This pinion turns the steering of one wheel on a field robot. It meshes with a 68-tooth spur gear of module 2, 20° pressure angle and 16 mm face, at a centre distance of 85 mm. The motor's shaft gives it a seat 14 mm in diameter and 15.5 mm long above a 20 mm shoulder, with a 5 mm key standing 2 mm proud over 13 mm, and an M5 thread in its end. Peak torque is 20 Nm at up to 117 rpm, in both directions, within one turn either way. The gears run greased in a sealed box. Make 200 a year.

The centre distance and the large gear leave 17 teeth, about the fewest that a 20° cutter makes without undercutting. That gives a 34 mm pitch circle and a 38 mm outside diameter.

At 20 Nm the teeth carry 20 / 0.017 = 1,176 N. Over a 16 mm face the root stress is 1,176 / (16 × 2 × 0.30) = 122 MPa, which C45 bears without hardening. The key presses with 2,857 N on 13 × 2 mm, or 110 MPa.

The 14 mm bore has a 5 mm keyway that rises 2.3 mm. It lies under a tooth and leaves 5 mm of metal to the root circle. The teeth are cut 0.1 mm thin for backlash.

At 16 mm long the pinion stands 0.5 mm above the shaft's end, so a washer under the M5 screw clamps the pinion and not the shaft. It is turned, broached and hobbed.

The model, in FreeCAD:

```python
"""Pinion."""

import math

import FreeCAD as App
import Part
from FreeCAD import Vector

MODULE = 2
PINION_TEETH = 17
GEAR_T = 16
BACKLASH = 0.1
PINION_BORE = 14
PINION_KEY = 5
PINION_KEY_RISE = 2.3


def polar(r, a):
    return Vector(r * math.cos(math.radians(a)), r * math.sin(math.radians(a)), 0)


def spline(points):
    curve = Part.BSplineCurve()
    curve.interpolate(points)
    return curve.toShape()


def gear_outline(teeth):
    """Involute teeth of 20 degrees, one of them on +x."""
    pitch = MODULE * teeth / 2
    pressure_angle = math.radians(20)
    base, root, tip = pitch * math.cos(pressure_angle), pitch - 1.25 * MODULE, pitch + MODULE

    def half_tooth(r):
        pressure = math.acos(min(base / r, 1))
        return math.degrees((math.pi * MODULE / 2 - BACKLASH) / (2 * pitch)
                            + math.tan(pressure_angle) - pressure_angle
                            - math.tan(pressure) + pressure)

    radii = [root + (tip - root) * k / 5 for k in range(6)]
    step = 360 / teeth
    edges = []
    for k in range(teeth):
        middle = k * step
        rising, falling = ([polar(r, middle + side * half_tooth(r)) for r in radii] for side in (-1, 1))
        edges += [
            spline(rising),
            Part.Arc(rising[-1], polar(tip, middle), falling[-1]).toShape(),
            spline(falling[::-1]),
            Part.Arc(falling[0], polar(root, middle + step / 2),
                     polar(root, middle + step - half_tooth(root))).toShape(),
        ]
    return Part.Face(Part.Wire(edges))


edge = 0.5
tip_radius = MODULE * (PINION_TEETH + 2) / 2
bore_radius = PINION_BORE / 2

pinion = gear_outline(PINION_TEETH).extrude(Vector(0, 0, GEAR_T))

# Chamfer the tooth tips at both ends; the cone seams lie in the tooth gap on -x
small = tip_radius - edge
large = small + GEAR_T
for r0, r1 in ((small, large), (large, small)):
    cone = Part.makeCone(r0, r1, GEAR_T)
    cone.rotate(Vector(0, 0, 0), Vector(0, 0, 1), 180)
    pinion = pinion.common(cone)

# Bore, chamfered at both ends
wide, narrow = bore_radius + edge, bore_radius - edge
pinion = pinion.cut(Part.makeCylinder(bore_radius, GEAR_T))
pinion = pinion.cut(Part.makeCone(wide, narrow, 2 * edge))
pinion = pinion.cut(Part.makeCone(narrow, wide, 2 * edge, Vector(0, 0, GEAR_T - 2 * edge)))

# Keyway
keyway = Part.makeBox(bore_radius + PINION_KEY_RISE, PINION_KEY, GEAR_T, Vector(0, -PINION_KEY / 2, 0))
pinion = pinion.cut(keyway)

result = pinion
Part.show(result)
```
